Under the turntable of a toy robot arm sits the piece that turns it and keeps it from lifting off. Heights are from the driving pinion's axis, which points at the turntable's axis.

- Pinion: PA6, module 1, 12 teeth, 7 mm wide, its middle 31 mm from the turntable's axis. Ratio 5 to 1. Tooth force up to 38 N.
- Base: an ABS sleeve from 9.6 to 25 mm high, 40 mm outside. Its bore is 36.4 mm at the lower end and narrows upward by 0.8° a side. The turntable turns in it.
- Turntable: its bosses end at 30.5 mm, with three screw pilots on a 10 mm radius and an 8 mm spigot, 2 mm long, in the centre.
- The arm tilts the turntable with 0.4 N m.
- Room: 36.5 mm radius below the sleeve.
- Slow turning by hand, no grease; 50,000 a year.

Three jobs meet on one axis: gear, journal and retainer. One moulding does them all, in acetal, which runs dry against both the PA6 pinion and the ABS sleeve.

The pinion lies across the axis, so this is a crown gear: 60 teeth hang from a disc 70 mm across. With 38 N at the tip of one tooth, 2.1 mm high and on average 2.5 mm thick at its root over 5.4 mm of length, the bending stress is about 14 MPa.

The disc is wider than the sleeve and stands 0.3 mm below it, so it holds the turntable down when the arm tilts it.

The hub has the sleeve's taper and 0.34 mm of play on the diameter. It is hollow from below, with a wall of about 1.9 mm and a top of 1.8 mm. The three screws go up inside it, and an 8.2 mm hole centres it on the spigot. Everything draws along the axis, so the mould has no slides.

CAD program (CadQuery, mm):

```python
"""Turntable gear. Its hub is the turntable's journal, and its disc holds the turntable down.

Z is the height above the ground on which the arm stands. The pinion's axis is at Z = SHAFT_Z, and the pinion lies toward +Y.
"""

from math import radians, tan
import cadquery as cq

DRAFT = 1
BASE_WALL = 1.8
CLEAR_D = 2.9
JOURNAL_D = 36
HUB_TOP, HUB_SCREW_R = 49, 10
PINION_TEETH = 12
TABLE_TEETH = 60
SHAFT_Z = 18.5
CROWN_ROOT, CROWN_TOP, CROWN_OUT = SHAFT_Z + PINION_TEETH / 2 + 1.25, 27.8, 1.15


def drafted(d, z0, z, draft=DRAFT):
    """The profile point at height z of a round wall, d across at z0."""
    return d / 2 - (z - z0) * tan(radians(draft)), z


def crown_teeth(teeth):
    """Face gear teeth of module 1 that hang from z = 0, with a gap on the Y axis."""
    def section(tip, root):
        return [(-tip, -2.1), (tip, -2.1), (root, 0), (-root, 0)]

    inner, outer = 0.97 * teeth / 2, CROWN_OUT * teeth / 2
    tooth = (
        cq.Workplane("YZ")
        .polyline(section(0.52, 0.92)).close()
        .workplane(offset=outer - inner)
        .polyline(section(0.26, 1.55)).close()
        .loft(ruled=True)
        .val()
    )
    return (
        cq.Workplane("XY")
        .polarArray(inner, 90 + 180 / teeth, 360, teeth)
        .eachpoint(lambda loc: tooth.moved(loc), useLocalCoordinates=True)
    )


disc_d = CROWN_OUT * TABLE_TEETH + 1
hub_d = JOURNAL_D + 0.1
bore_d = JOURNAL_D - 2 * BASE_WALL

# disc and hollow hub
gear = (
    cq.Workplane("XZ")
    .polyline([
        drafted(bore_d, CROWN_ROOT, CROWN_ROOT),
        drafted(disc_d, CROWN_ROOT, CROWN_ROOT),
        drafted(disc_d, CROWN_ROOT, CROWN_TOP),
        drafted(hub_d, CROWN_TOP - 1, CROWN_TOP, 0.8),
        drafted(hub_d, CROWN_TOP - 1, HUB_TOP, 0.8),
        (0, HUB_TOP),
        (0, HUB_TOP - BASE_WALL),
        drafted(bore_d, CROWN_ROOT, HUB_TOP - BASE_WALL),
    ])
    .close()
    .revolve(360, (0, 0, 0), (0, 1, 0))
)

gear = gear.union(crown_teeth(TABLE_TEETH).translate((0, 0, CROWN_ROOT)))

# centre hole and hub screws
gear = (
    gear.faces(">Z").workplane(origin=(0, 0, HUB_TOP))
    .hole(8.2, 3)
    .polarArray(HUB_SCREW_R, 90, 360, 3)
    .hole(CLEAR_D, 3)
)

result = gear
```
